A drone's filler cap has to seal pesticide that sloshes in flight, after being tightened by a gloved hand. The cap screws on a 112 x 3 mm thread and, when tight, leaves 2 mm between its inside and the neck's flat rim, which runs from 88 to 112 mm diameter. Behind the cap's thread is a 112 mm recess; the thread's crests stand at 108.8 mm. This seal fills the gap and must stay in the cap when it comes off. Pressure is only that of the liquid. One per aircraft makes 100 a year.

Hand torque on a cap this wide can't squeeze solid rubber far, so the seal is soft closed-cell EPDM sponge. It takes up an uneven plastic rim and doesn't soak up liquid.

It is 3 mm thick and is pressed to the 2 mm gap, a third of its height. The outside is 112.4 mm, slightly more than the recess, so it springs in past the 108.8 mm crests and stays there when the cap is unscrewed. The bore is 100 mm, which leaves a ring 6.2 mm wide, all of it over the rim.

A flat ring is laser-cut from sheet without a tool, so a worn one is cheap to replace.

The model, in build123d:

```python
"""Tank gasket. Soft closed-cell EPDM sponge, which neck and cap each press in."""

from build123d import *

FILLER_THREAD = 112
CUT = Mode.SUBTRACT


def rod(d, start, end, mode=Mode.ADD):
    way = Vector(end) - Vector(start)
    add(Solid.make_cylinder(d / 2, way.length, Plane(start, z_dir=way)), mode=mode)


def bore(d, start, end):
    rod(d, start, end, CUT)


GASKET_GRIP = 0.4
TANK_GASKET = (100, 3)
outside = FILLER_THREAD + GASKET_GRIP
inside = TANK_GASKET[0]
z0 = 0
z1 = TANK_GASKET[1]

with BuildPart() as part:
    rod(outside, (0, 0, z0), (0, 0, z1))
    bore(inside, (0, 0, z0), (0, 0, z1))

result = part.part
```
